Water and grit must stay out of a caster's upper ball row, and its grease must stay in. Heights here count down from the mounting face. The turning fork base offers a cone that rises outward at 24° and ends 10.2 mm down at 43 mm radius. Above it, the fixed plate's underside is 7.1 mm down at 42 mm radius and curves upward beyond. The balls reach out to 36 mm radius. The fork turns all the way round by hand and may move 0.25 mm up and down. Temperatures run from -10 to 50 °C. The part must drop into place during assembly without fasteners; 100,000 are used a year.

A V-ring closes the gap with one soft piece. It is injection-moulded in TPE, so its thin lip can bend in use and strip out of the mould.

The foot has a sloping underside that matches the 24° cone, so it centres itself and turns with the fork base. Its 78 mm bore leaves 3 mm to the balls, and its 85 mm outside stays within the cone's rim.

The lip is 0.7 mm thick and leans outward at about 47°. Free, it reaches to 6.5 mm below the mounting face, higher than the plate's underside there. The plate therefore bends it by about 0.6 mm. That is more than twice the swivel's 0.25 mm of movement, so the lip stays in contact when the fork drops. A small radius at the lip's root eases the bending.

The part in OpenSCAD (millimetres):

```openscad
// Swivel seal. Closes the load row: its foot nests in the base's cone and turns with it, its lip slides on the plate.

$fn = 96;

BASE_D = 86;
RIM_Z = -10.2;
BASE_FLANK = 24;  // slope of the base's cone in degrees; the seal's foot sits on it
UPPER_D = 8;
UPPER_R = 32;
UPPER_Z = -10.7;
// the tracks are a little flatter than their balls
TRACK_EASE = 0.2;
BALL_PLAY = 0.02;
SEAL_D = 85;
SEAL_BORE = 78;
SEAL_Z = -9.7;
SEAL_LIP = 3.2;
SEAL_T = 0.7;
UPPER_TRACK = UPPER_D / 2 + TRACK_EASE;
TRACK_SHIFT = TRACK_EASE - BALL_PLAY;
TRACK_CENTRE = [UPPER_R, UPPER_Z + TRACK_SHIFT];
FLANK_END = [BASE_D, RIM_Z + BASE_D / 2 * tan(BASE_FLANK)];

// Height of the base's cone at this radius; the cone runs tangent to the upper track.
function flank_z(r) =
    let (
        run = FLANK_END - TRACK_CENTRE,
        slope = atan2(run[1], run[0]) + asin(UPPER_TRACK / norm(run))
    )
    FLANK_END[1] - (FLANK_END[0] - r) * tan(slope);

bore = SEAL_BORE / 2;
rim = SEAL_D / 2;
slant = SEAL_T * cos(45);
tip = SEAL_Z + SEAL_LIP;

module seal_profile() {
    polygon([
        [bore, flank_z(bore)], [rim, flank_z(rim)], [rim, SEAL_Z], [bore + 2 * slant, SEAL_Z],
        [rim, tip - slant], [rim - slant, tip], [bore, SEAL_Z],
    ]);
}

module seal() {
    rotate_extrude($fn = 360)
        // the root of the lip
        offset(r = -SEAL_T / 3, $fn = 96)
            offset(delta = SEAL_T / 3)
                seal_profile();
}

seal();
```
